Two coil circuits end side by side, and their gas must be gathered into one pipe. Datum: the collector's axis, z = 0 at the first circuit tube.

- Circuit tubes: 8 mm outside, 7 mm bore, square to the axis at z = 0 and 25, both from the same side.
- Gas pipe: 12 mm outside, square to the axis at z = 39.75, turned 90° round the axis from the circuit tubes, anticlockwise when looking toward +z.
- All three pipes end 5.5 mm from the axis.
- A plug, 10.4 mm in diameter and entering 5 mm, is available to close an open end beside the first tube.
- Joints are torch brazed. R32 at up to 4.2 MPa, flowing either way.
- Yearly need: 4,000.

A solid brass bar, bored on the lathe and cross-drilled in a jig, gives accurate sockets with stops. C360 suits both jobs.

The bore is 10.5 mm, to take the plug. Its 87 mm² exceeds the 77 mm² of the two circuit tubes together. It is drilled 57 mm deep from one end only, so the far end stays solid and needs no second plug.

With a 22 mm bar the sockets are 5.5 mm deep and stop the pipes where they should end. Smaller drills, 6 and 10 mm, open them into the bore. On the bar's curved side the gas pipe's socket is only 3.7 mm deep, the shallowest joint here.

The body is 65 mm long and starts 12.75 mm before the first tube, so the plug ends 3.7 mm short of that socket.

The part in CadQuery (millimetres):

```python
"""Header. Each pipe bottoms in a socket. Here z = 0 is the open end, 12.75 mm before the first circuit tube."""

import math
import cadquery as cq

X, Y, Z = cq.Vector(1, 0, 0), cq.Vector(0, 1, 0), cq.Vector(0, 0, 1)
TUBE = 8
TUBE_PITCH = 25
TUBES = 12
BRAZE_GAP = 0.1
ROW = TUBE_PITCH * math.sin(math.radians(60)) / 2
REAR_ROW = [((i + 0.25) * TUBE_PITCH, -ROW) for i in range(TUBES)]
FRONT_ROW = [((i + 0.75) * TUBE_PITCH, ROW) for i in range(TUBES)]
CIRCUITS = [REAR_ROW[5::-1] + FRONT_ROW[:6], REAR_ROW[6:] + FRONT_ROW[:5:-1]]  # the tubes in the order of flow
HEADER_D = 22
HEADER_BORE = 10.5
HEADER_FROM = 131
HEADER_L = 65
HEADER_DEEP = 57
HEADER_SOCKET = 5.5
GAS_AT = (183.5, 41.5)
GAS_STUB = 12


def turned(profile):
    """The solid of an (r, z) outline about z."""
    return cq.Workplane("XZ").polyline(profile).close().revolve(360, (0, 0, 0), (0, 1, 0))


def drilled(d, depth):
    """What a 118 degree drill takes, from the origin along z."""
    return turned([(0, 0), (d / 2, 0), (d / 2, depth), (0, depth + d / 2 / math.tan(math.radians(59)))])


BRANCHES = [(c[-1][0] - HEADER_FROM, -X, TUBE) for c in CIRCUITS] + [(GAS_AT[0] - HEADER_FROM, Y, GAS_STUB)]
HEADER_HOLES = [(way * (HEADER_D / 2) + Z * z, -way, d, depth) for z, way, tube in BRANCHES  # mouth, way, drill and depth
                for d, depth in ((tube + BRAZE_GAP, HEADER_SOCKET), (tube - 2, HEADER_D / 2 - 2))]

part = (
    cq.Workplane("XY")
    .circle(HEADER_D / 2)
    .extrude(HEADER_L)
    .edges("%CIRCLE")
    .chamfer(0.5)
    .cut(drilled(HEADER_BORE, HEADER_DEEP))
)
for mouth, way, d, depth in HEADER_HOLES:
    place = cq.Location(cq.Plane(mouth, normal=way))
    part = part.cut(cq.Workplane(obj=drilled(d, depth).val().moved(place)))

result = part
```
